Background: a pinion drives the toothed ring under a welding positioner's turntable. This part walls in the pinion where it stands outside the ring's round guard.

Measured from the pinion's axis and the deck on which the guard stands:
- The pinion's tips turn at radius 60 mm, up to 85 mm above the deck.
- A bush collar round the pinion reaches radius 73.5 mm, up to 10 mm above the deck.
- The boss that holds this bush is welded into the deck. The top of its seam lies between radii of about 78 and 82.5 mm.
- The ring's axis is 345 mm away. Its guard, outer radius 310 mm, is open toward the pinion, and this part joins the edges of that gap.
- A hub of radius 315 mm turns about the ring's axis, 100 mm above the deck.
- A flat lid of 3 mm sheet is welded in at the top, flush with the rim.
- Spatter, dust and grease; 40 a year.

The collar is the widest thing inside, so it sets the curve: an inner radius of 77 mm passes it by 3.5 mm and leaves 17 mm round the pinion's teeth. With 3 mm sheet the outside is 80 mm.

From the half circle two straight legs run 44.7 mm toward the ring. They end where their inner faces meet the guard's outer surface: 345 − √(310² − 77²) = 44.7 mm. So a square end butts on the round guard, open by only 0.8 mm outside, where the weld fills it.

The wall is 95 mm high. The lid's underside is then at 92 mm, 7 mm above the pinion, and the rim stays 5 mm under the turning hub. The half circle stands on the boss's seam, so the seam must be ground flush with the deck first: a bead 2 mm high would lift the wall and take up to 2 of those 5 mm. The piece is one DC01 strip, about 336 mm long, laser-cut and rolled to a U. A single bend radius and no holes keep it cheap at this volume, and the welds to guard and lid stiffen it.

The model, in CadQuery:

```python
"""Table lobe."""

import math
import cadquery as cq

SHEET = 3
TABLE_RING = dict(module=6, teeth=97)
TABLE_GUARD = dict(r=310, lobe=80, depth=95)
TABLE = dict(ring=TABLE_RING, teeth=18)
TABLE["centres"] = TABLE["ring"]["module"] * (TABLE["ring"]["teeth"] + TABLE["teeth"]) / 2


def lobe_leg(guard, d):
    return d["centres"] - math.sqrt(guard["r"] ** 2 - (guard["lobe"] - SHEET) ** 2)


guard = TABLE_GUARD
d = TABLE

leg = lobe_leg(guard, d)
outer = guard["lobe"]
inner = outer - SHEET

lobe = (
    cq.Workplane("XY")
    .moveTo(-leg, outer)
    .lineTo(0, outer)
    .threePointArc((outer, 0), (0, -outer))
    .lineTo(-leg, -outer)
    .lineTo(-leg, -inner)
    .lineTo(0, -inner)
    .threePointArc((inner, 0), (0, inner))
    .lineTo(-leg, inner)
    .close()
    .extrude(guard["depth"])
)

result = lobe
```
